A rotary spline nut turns a robot's tool shaft and is driven by a toothed belt. We need the wheel that joins belt to nut. Heights are from the nut's end face, up positive.

- Belt: 3 mm pitch GT profile, 25 mm wide, its middle at -4.5. The wheel needs 72 teeth. The driving pulley has flanges.
- The nut's turning end is 43.5 mm across, with six M4 threads, 8 mm deep, on a 34 mm circle.
- The nut's fixed outer ring, 56 mm across, reaches up to -8. Screw heads on its flange reach -19.
- A 20 mm shaft slides through the middle.
- Another nut begins at +17.
- Peak torque 9.6 N m, speed up to 2,600°/s, reversing constantly.

Yearly need: 300.

The belt has to run level with the nut's bearing, because there is no height to stack it above. So the wheel is a bell: it drops over the fixed ring with 1 mm of clearance at the side and 1 mm above.

I saw it from 6061 bar that already has the tooth profile, then turn the bores and drill it, so no teeth are cut. It is anodised against belt wear. At 27 mm high it covers the 25 mm belt with 1 mm to spare each side. It has no flanges, since the driver's guide the belt.

Under the teeth the bell's wall is just under 4 mm, ample for a belt pull of 9.6/0.0344 = 280 N. A 43.5 mm bore, 7 mm deep, centres it on the nut. Six M4 screws clamp through a 9 mm web, and their heads stay below the nut above. The 21 mm centre hole clears the shaft.

CAD program (CadQuery, mm):

```python
"""Spline pulley. A bell over the spline nut's outer ring.

z = 0 is its lower rim, 18 under the nut's end face, and z points up. The heights in SPLINE and SPLINE_PULLEY count from a level 40 under that face.
"""

import math
import cadquery as cq

CLEAR = {3: 3.4, 4: 4.5, 5: 5.5, 6: 6.6}
LEAD_IN = 0.5
TOOTH = {3: (0.38, 1.14, 0.85, 0.25, 0.9), 5: (0.57, 1.93, 1.44, 0.45, 1.1)}  # 3GT, 5GT: pitch line over the tips, tooth height, its crown radius, tip radius, back
FLANK, GROOVE_PLAY = 10, 0.05  # flare of each flank; room round the belt's tooth
SECOND_BELT = (3, 131, 72, 20, 25)
SPLINE = dict(flange=72, ring=56, circle=64, end=43.5, hub=34, tail=36, seat=11, low=-23, high=40)
SPLINE_PULLEY = (22, 27)
SPLINE_BELL = (58, 11)
PULLEY_BORE = 21


def polar(radius, angle, centre=(0, 0)):
    """The point at a radius and an angle in radians round a centre."""
    return (centre[0] + radius * math.cos(angle), centre[1] + radius * math.sin(angle))


def tip_radius(pitch, teeth):
    return teeth * pitch / (2 * math.pi) - TOOTH[pitch][0]


def toothed(pitch, teeth):
    """The section of GT pulley bar: round-bottomed grooves with flared flanks and rounded tips."""
    tips, (_, height, crown, edge, _) = tip_radius(pitch, teeth), TOOTH[pitch]
    flank, radius = math.radians(FLANK), crown + GROOVE_PLAY
    centre = (tips - height + crown, 0)
    apex = centre[0] - radius / math.sin(flank)

    # One side of the groove on the x axis, from its round bottom out to the tip
    turn = flank + math.asin((edge - apex * math.sin(flank)) / (tips - edge))
    corner = polar(tips - edge, turn)
    side = [
        polar(radius, math.pi / 2 + flank, centre),
        polar(edge, flank - math.pi / 2, corner),
        polar(edge, (flank - math.pi / 2 + turn) / 2, corner),
        polar(tips, turn),
    ]
    groove = [(x, -y) for x, y in reversed(side)] + [(centre[0] - radius, 0)] + side

    step = 2 * math.pi / teeth
    outline = cq.Workplane("XY").moveTo(*groove[0])
    for k in range(teeth):
        p = [polar(math.hypot(x, y), math.atan2(y, x) + k * step) for x, y in groove]
        outline = (
            outline.threePointArc(p[1], p[2])
            .lineTo(*p[3])
            .threePointArc(p[4], p[5])
            .lineTo(*p[6])
            .threePointArc(p[7], p[8])
            .threePointArc(polar(tips, (k + 0.5) * step), polar(tips, (k + 1) * step - turn))
        )
    return outline.close()


bottom, height = SPLINE_PULLEY
bell, depth = SPLINE_BELL
face = SPLINE["high"] - bottom
end = SPLINE["end"] / 2

# The bell, the seat on the nut's end with its lead-in, and the bore
bore = (
    cq.Workplane("XZ")
    .polyline([
        (0, 0),
        (bell / 2, 0),
        (bell / 2, depth),
        (end + LEAD_IN, depth),
        (end, depth + LEAD_IN),
        (end, face),
        (PULLEY_BORE / 2, face),
        (PULLEY_BORE / 2, height),
        (0, height),
    ])
    .close()
    .revolve(360, (0, 0), (0, 1))
)

screws = (
    cq.Workplane("XY", origin=(0, 0, height))
    .polarArray(SPLINE["hub"] / 2, 0, 360, 6)
    .circle(CLEAR[4] / 2)
    .extrude(face - height)
)

result = toothed(SECOND_BELT[0], SECOND_BELT[2]).extrude(height).cut(bore).cut(screws)
```
